Welding current, up to 250 A, leaves a turntable through a spring-loaded copper shoe on its underside. This part guides the shoe's stem through the cradle and must keep the current out of the cradle.

Datum: the top face of the cradle's 5 mm steel plate, which has a 16 mm hole. The stem is 10 mm in diameter and slides along the hole's axis. A spring, 16 mm outside and 24.5 mm long when fitted, sits between this part and the back of the shoe, which is at +51.5 mm. It presses with about 55 N. Below the plate, two M10 nuts clamp the return lead to the stem. They start at −13 mm and may rise 5 mm as the shoe wears.

A bearing housing leaves 15 mm of radius round the hole's axis. Expect spatter and warmth from the stem. 600 a year.

The part must insulate, guide and stand some heat, so it is turned from phenolic laminate rod. A thermoplastic would creep sooner under the spring and the press fit.

The spring fixes the top: 51.5 − 24.5 = 27 mm above the plate. The body is 24 mm across, which seats the 16 mm spring and stays inside the 15 mm radius.

A spigot of 16.08 mm presses into the 16 mm hole. It is 8 mm long and so stands 3 mm out below the 5 mm plate. When the shoe is worn and the nuts have risen 5 mm, they meet the spigot's end and still clear the steel by 3 mm.

The bore is 10.2 mm and 35 mm long in all. With 0.2 mm of play the stem can lean only about 0.3°, so the shoe stays flat on the table while friction drags at it.

CAD program (build123d, mm):

```python
"""Brush holder."""

from build123d import *

EDGE = 0.5  # lead-in at the spigot's end
HOLDER_D, HOLDER_L, HOLDER_SPIGOT, HOLDER_SPIGOT_L, HOLDER_TIGHT = 24, 27, 16, 8, 0.08
STEM_D = 10
STEM_PLAY = 0.2


def turned(*steps):
    """The half section through (diameter, z) corners, to be revolved about Z."""
    with BuildSketch(Plane.XZ) as section:
        Polygon(*[(d / 2, z) for d, z in steps], align=None)
    return section.sketch


spigot, bore = HOLDER_SPIGOT + HOLDER_TIGHT, STEM_D + STEM_PLAY
section = turned((bore, -HOLDER_SPIGOT_L), (spigot - 2 * EDGE, -HOLDER_SPIGOT_L), (spigot, EDGE - HOLDER_SPIGOT_L), (spigot, 0), (HOLDER_D, 0), (HOLDER_D, HOLDER_L), (bore, HOLDER_L))
with BuildPart() as holder:
    revolve(section, Axis.Z)

result = holder.part
```
